Rope slings are tightened by long M16 bolts, and the rope's line changes by up to 15° with the load's size. Design the upright bar that holds two such bolts and turns with them, so that they are only pulled and never bent. Two per machine, 12 a year.

The datum is the middle of the bar. Two level plates, 16 mm thick and 180 mm apart over their outer faces, each have a 41 mm hole for it. The bolts cross it 50 mm above and below the middle, with nuts on both sides and a 30 mm washer on one. Each is drawn to 15 kN. A 6 mm cap on each end, held by an M12 × 20 screw, keeps the bar in.

It lives outdoors, in grit.

The bar turns in plain 41 mm holes, so it is 40 mm round and hangs loosely, so that grit does not easily jam it. At 182 mm it stands 1 mm proud of each plate, so the caps tighten on the bar and leave it free to turn.

Each bolt has a 17.5 mm cross hole. Nuts need a flat seat, so both sides are spot-faced to 32 mm diameter, which leaves 32 mm between the faces and room for the 30 mm washer.

The plates' middles are 32 mm beyond the bolts: 15 kN × 32 mm = 0.48 kNm. Hole and flats leave about 2,320 mm³, so the stress is 207 MPa. Quenched and tempered 42CrMo4, with a yield of 750 MPa, leaves a margin for a heavy hand on the spanner.

It is sawn from bright bar, drilled, spot-faced, tapped M12 at both ends and zinc plated.

The model, in CadQuery:

```python
"""Swivel bar."""

import math
import cadquery as cq

SIDES = (-1, 1)
PITCH = {3: 0.5, 5: 0.8, 6: 1, 8: 1.25, 10: 1.5, 12: 1.75, 16: 2, 20: 2.5, 27: 2, 30: 3.5}
CLEAR = {3: 3.2, 5: 5.5, 6: 6.6, 8: 9, 10: 11, 12: 13.5, 16: 17.5, 20: 22, 27: 30}
SADDLE_H = 180
DRAW_Y = 50
DRAW_D = 16
SWIVEL_D = 40
SWIVEL_L = SADDLE_H + 2
SWIVEL_FLATS, SWIVEL_SPOT_D, SWIVEL_THREAD = 32, 32, 18


def tap_hole(d, depth):
    """The room of a blind tapped hole under z = 0: the thread, then its core hole and the drill's point."""
    pitch = PITCH[d]
    core, end = (d - pitch) / 2, depth + 3 * pitch
    tip = end + core / math.tan(math.radians(59))
    return (
        cq.Workplane("XZ")
        .polyline([(0, 0), (d / 2, 0), (d / 2, -depth), (core, -depth), (core, -end), (0, -tip)])
        .close()
        .revolve(360, (0, 0), (0, 1))
    )


SWIVEL_SPOTS = [(0, way * DRAW_Y) for way in SIDES]

part = cq.Workplane("XY").circle(SWIVEL_D / 2).extrude(SWIVEL_L / 2, both=True)

for s in SIDES:
    spots = (
        cq.Workplane("XZ", origin=(0, s * SWIVEL_FLATS / 2, 0))
        .pushPoints(SWIVEL_SPOTS)
        .circle(SWIVEL_SPOT_D / 2)
        .extrude(-s * SWIVEL_D / 2)
    )
    part = part.cut(spots)

draw_holes = (
    cq.Workplane("XZ")
    .pushPoints(SWIVEL_SPOTS)
    .circle(CLEAR[DRAW_D] / 2)
    .extrude(SWIVEL_D / 2, both=True)
)
part = part.cut(draw_holes)

end_hole = tap_hole(12, SWIVEL_THREAD).translate((0, 0, SWIVEL_L / 2))
part = part.cut(end_hole).cut(end_hole.mirror("XY"))

result = part
```
